A technician reaches the fuses of an outdoor robot through an opening 184 mm wide and 74 mm high, and this part holds them 55 mm behind it, centred on it, inside a welded aluminium box whose side walls are 284 mm apart. From the opening's centre (x across, y up) it carries a fuse holder with M4 screws at (−66, ±29) and a 100 × 70 mm circuit board with M3 screws at (−22, ±31) and (70, ±31). Only its front can be reached once the box is built, cables pass above it, it may be up to 100 mm high, and 200 are needed a year.

Everything here has to be fitted and removed from the front. A flat plate of 3 mm aluminium 5052-H32 does it, laser-cut to 284 × 84 mm so that its ends meet both side walls and are welded there. It needs no brackets and no folds.

Nobody can hold a nut behind it, so all fixings are clinched in beforehand: two M4 nuts in 5.4 mm holes for the fuse holder, and four M3 standoffs in 4.2 mm holes for the board. The holes are drilled to size, because clinched parts grip only in a close seat.

The height of 84 mm leaves 11 mm from the board's holes to the edges, and leaves room for the cables above. The board spans 70 mm, so it still passes the 74 mm opening.

The model, in CadQuery:

```python
"""Fuse panel. Stands right behind the service lid, with the main fuse and the power board."""

import cadquery as cq

TUB_Y = 146
TUB_T = 4
PANEL_H = 84
PANEL_T = 3
EAR = 12
STANDOFF_HOLE = 4.2
CLINCH_HOLE = {4: 5.4, 5: 6.4, 6: 8.7}
BOARD_HOLE_IN = 4
POWER_BOARD = (100, 70)

FUSE_HOLDER = (46, 20, 22)
FUSE_HOLDER_AT, POWER_BOARD_AT = (-66, 0), (24, 0)  # on the fuse panel

panel = (
    cq.Workplane("XY")
    .workplane(offset=-PANEL_T)
    .box(2 * (TUB_Y - TUB_T), PANEL_H, PANEL_T, centered=(True, True, False))
    .faces(">Z")
    .workplane(origin=(0, 0, 0))
    .center(*FUSE_HOLDER_AT)
    .rarray(1, FUSE_HOLDER[0] + EAR, 1, 2)
    .hole(CLINCH_HOLE[4])
    .faces(">Z")
    .workplane(origin=(0, 0, 0))
    .center(*POWER_BOARD_AT)
    .rarray(POWER_BOARD[0] - 2 * BOARD_HOLE_IN, POWER_BOARD[1] - 2 * BOARD_HOLE_IN, 2, 2)
    .hole(STANDOFF_HOLE)
)

result = panel
```
